- Closes the belt drive between a servo motor and a ball screw, keeping fingers out and dust off the belt.
- Datum: the screw's axis, on the face of the plate that carries the drive.
- That plate spans -31 to 146 mm toward the motor and -53 to 41 mm across. It has an M3 thread 7.5 mm deep in each corner, 5 mm in from both edges.
- Two pulleys with 36 mm flanges turn at up to 3,000 rpm. One sits at the datum; the other sits 100 mm away and shifts from 92.5 to 101 mm for tensioning.
- The tallest turning part stands 32 mm above the plate.
- Taken off whenever the belt is tensioned.
- 200 a year.

I make it a box that matches the plate, 177 × 94 mm, so that no edge stands out. It is 43 mm deep with 3 mm walls and roof, which leaves 8 mm over the tallest turning part.

The corner screws decide the inside. They sit only 5 mm from the edges, so I give the pocket 16 mm corner radii. The metal left there forms posts for the screws, and a large cutter can clear the pocket. Counterbores 19 mm deep sink the heads, so M3 × 30 screws are enough for a 43 mm deep box, with 6 mm in the thread. The wall between counterbore and pocket comes down to 0.8 mm, which carries no load.

At 200 a year it is milled from 6061 plate, without a casting tool.

The part in CadQuery (millimetres):

```python
"""X belt cover."""

import cadquery as cq

CLEAR, SINK = 3.4, 6  # M3 screw
case, case_depth, case_inset = (-31, 146, -53, 41), 43, 5  # belt drive
CASE_WALL, CASE_CORNER, CASE_SEAT = 3, 16, 24

x0, x1, y0, y1 = case
length, width = x1 - x0, y1 - y0
middle = ((x0 + x1) / 2, (y0 + y1) / 2, 0)

chamber = (
    cq.Workplane("XY", origin=middle)
    .rect(length - 2 * CASE_WALL, width - 2 * CASE_WALL)
    .extrude(case_depth - CASE_WALL)
    .edges("|Z")
    .fillet(CASE_CORNER)
)

cover = (
    cq.Workplane("XY", origin=middle)
    .rect(length, width)
    .extrude(case_depth)
    .edges("|Z")
    .fillet(1)
    .cut(chamber)
    .faces(">Z")
    .workplane(origin=middle)
    .rect(length - 2 * case_inset, width - 2 * case_inset, forConstruction=True)
    .vertices()
    .cboreHole(CLEAR, SINK, case_depth - CASE_SEAT)
)

result = cover
```
